- A guard at each side of a robot gripper, which keeps hands and neighbouring packs off the ends of its moving jaws. Two per gripper, left and right; 800 a year.
- Datum: the gripper's middle; x outwards, y to the rear. The tubes and the plate named here belong to a welded aluminium frame.
- It hangs from a 30 mm square tube at x 470, y -310. From there another 30 mm tube lies on top of it, out to x 585.
- At the front it meets the edge of an 8 mm plate at x 480, from y -476 to -384.
- At the rear a 25 mm tube starts from its edge at x 570, y -50.
- At the plate's height the jaw's end moves at up to x 500, between y -235 and -100. From 10 mm below the plate it widens to x 520.
- Load: a knock of 300 N on the outer edge. The arm carries every gram.

The neighbours lie in one plane, so this is a flat plate. I cut it by laser from 8 mm 6061-T6, the same thickness as the plate it butts against. It has no bends or countersinks, so turning it over makes the other side's wing.

The outer edge runs at x 588, just past the cross tube's end. Behind y -250 the inner edge steps out to x 506 and clears the jaw by 6 mm. A tongue reaches in to x 449, 6 mm beyond the hanging tube, which leaves a ledge for the weld.

A 300 N knock acts 103 mm from that tube: 31 N m on 195 mm of plate, about 15 MPa even without the tube on top. Strength is to spare, and three windows of 42 and 52 mm would take 0.25 kg out of the plate's 0.89 kg.

But windows would undo the guard. At that width they let a hand through, and the two rear ones would lie 21 mm from the jaw's way, where ISO 13857 asks for 850 mm behind an opening that wide. So the plate is whole, and the arm carries the 0.25 kg. Even so it doesn't stop a hand that comes in level, over or under the plate: from the outer edge to the jaw is only 88 mm over the plate, and 68 mm under it, where the jaw is wider. So a fence round the robot must keep people out while the jaws have air.

The model, in CadQuery:

```python
"""Wing plate."""

import cadquery as cq

FRAME_X = 470
LIGHT = 30
PLATE_T = 8
SLOT_PLATE = (420, 92)
SLOT_PLATE_AT = (270, -430)
WING_X, WING_INSIDE, WING_YS, WING_STEP_Y = 570, 506, (-456, -50), -250
HANGER_Y = -310

(fore, back), inner, outer = WING_YS, SLOT_PLATE_AT[0] + SLOT_PLATE[0] / 2, WING_X + LIGHT / 2 + 3
foot = FRAME_X - LIGHT / 2 - 6

# every upright edge is rounded but the one at (inner, fore)
rounded = cq.selectors.ParallelDirSelector(cq.Vector(0, 0, 1)) - cq.selectors.NearestToPointSelector((inner, fore, PLATE_T / 2))

wing = (  # no windows: they would let a hand through to the jaw
    cq.Workplane("XY")
    .polyline([(inner, fore), (outer, fore), (outer, back), (WING_INSIDE, back), (WING_INSIDE, WING_STEP_Y),
               (foot, HANGER_Y + LIGHT), (foot, HANGER_Y - LIGHT), (inner, HANGER_Y - 2 * LIGHT)])
    .close()
    .extrude(PLATE_T)
    .edges(rounded)
    .fillet(8)
)

result = wing
```
